- Spreads vacuum from two ejectors to 35 suction cups in a robot's carton gripper.
- Datum: plate centre, x along the gripper. The gripper may be 300 x 220 mm.
- Above: two ejectors, each 46 x 210, centred at x = ±122, with a 16 mm port in the middle and a 19 x 2 mm O-ring in a groove round it, which seals on this part's flat top. Their M5 threads lie at x = ±139, y = ±60, for screws that come up from below.
- Below: a flat plate that holds the cups. Their M8 stems lie on a 40 mm grid, out to x = ±120, y = ±80. It needs screws along its long edges.
- A 2 mm rubber cord seals the two plates.
- Vacuum 0.6 bar; the gripper and its load weigh up to 20 kg.
- 300 a year, in cardboard dust.

Every cup stem must open into one shared room, and the room must stay tight. I mill it from 6061-T6 plate, 290 x 210 x 12 mm, hollow side up on a vacuum table. A casting would need machining on both faces anyway.

- The room is 260 x 180 mm and 6 mm deep, so it covers all 35 stems. The 6 mm roof carries 0.06 MPa x 260 x 180 = 2.8 kN.
- Two 16 mm ports meet the ejectors.
- The rim is 15 mm wide. The cord's groove runs in it, 2.5 wide and 1.55 deep, which squeezes the cord by 0.45 mm.
- All screws stand outside the cord, so none can leak. Eight M4 threads along the long edges are blind, and four 5.5 mm holes pass the ejectors' screws.

Tumbling and powder coating finish it. The M4 threads, the rim with its groove and the top round each port are masked, so that the screws go in and the seals lie on bare metal.

The part in CadQuery (millimetres):

```python
"""Vacuum chamber. z = 0 is its upper face, and the room opens down."""

import math
import cadquery as cq

PITCH = {3: 0.5, 4: 0.7, 5: 0.8, 6: 1, 8: 1.25, 10: 1.5, 12: 1.75}
TAP_DRILL = {3: 2.5, 4: 3.3, 5: 4.2, 6: 5, 8: 6.8, 10: 8.5, 12: 10.2}
CLEAR = {3: 3.4, 4: 4.5, 5: 5.5, 6: 6.6, 8: 9, 10: 11, 12: 13.5, 16: 18}
DRILL_POINT = 140
GLAND_DEPTH = 1.55
GRIP_L = 290
GRIP_W = 210
GRIP_R = 6
EJECTOR_L = 46
EJECTOR_LOW_SCREWS = 120
EJECTOR_X = (GRIP_L - EJECTOR_L) / 2
CHAMBER_T = 12
CHAMBER_DEPTH = 6
CHAMBER_RIM = 15
VACUUM_PORT = 16
ROOM_R, CORD_INSET, CORD_GROOVE, SCREW_INSET = 12, 11.5, 2.5, 6  # every screw stands outside the cord
EDGE_SCREWS = [(x, way * (GRIP_W / 2 - SCREW_INSET)) for x in (-105, -35, 35, 105) for way in (-1, 1)]
FOOT_SCREW_X = GRIP_L / 2 - SCREW_INSET


def point_of(d, angle=DRILL_POINT):
    return d / 2 / math.tan(math.radians(angle / 2))


def under():
    return cq.Workplane("XY", origin=(0, 0, -CHAMBER_T))


def round_box(w, h, r, height):
    """A block with round corners that stands on the chamber's lower face."""
    return under().box(w, h, height, centered=(True, True, False)).edges("|Z").fillet(r)


def rim_block(inset, height):
    return round_box(GRIP_L - 2 * inset, GRIP_W - 2 * inset, ROOM_R + CHAMBER_RIM - inset, height)


def tapped_hole(d, depth):
    """A tapped hole that goes up from the origin, with its pilot drill."""
    pilot, deep = TAP_DRILL[d], depth + 2 * PITCH[d]
    return (
        cq.Workplane("XZ")
        .polyline([(0, 0), (d / 2, 0), (d / 2, depth), (pilot / 2, depth), (pilot / 2, deep), (0, deep + point_of(pilot))])
        .close()
        .revolve(360, (0, 0, 0), (0, 1, 0))
        .val()
    )


vacuum_room = rim_block(CHAMBER_RIM, CHAMBER_DEPTH)

vacuum_ports = (
    cq.Workplane("XY", origin=(0, 0, CHAMBER_DEPTH - CHAMBER_T))
    .pushPoints([(-EJECTOR_X, 0), (EJECTOR_X, 0)])
    .circle(VACUUM_PORT / 2)
    .extrude(CHAMBER_T - CHAMBER_DEPTH + 0.5)
)

ejector_screws = (
    under()
    .rarray(2 * FOOT_SCREW_X, EJECTOR_LOW_SCREWS, 2, 2)
    .circle(CLEAR[5] / 2)
    .extrude(CHAMBER_T + 0.5)
)

tap = tapped_hole(4, 8)
edge_screws = under().pushPoints(EDGE_SCREWS).eachpoint(lambda loc: tap.moved(loc))

cord_groove = rim_block(CORD_INSET - CORD_GROOVE / 2, GLAND_DEPTH).cut(
    rim_block(CORD_INSET + CORD_GROOVE / 2, GLAND_DEPTH)
)

result = (
    round_box(GRIP_L, GRIP_W, GRIP_R, CHAMBER_T)
    .cut(vacuum_room)
    .cut(vacuum_ports)
    .cut(ejector_screws)
    .cut(edge_screws)
    .cut(cord_groove)
)
```
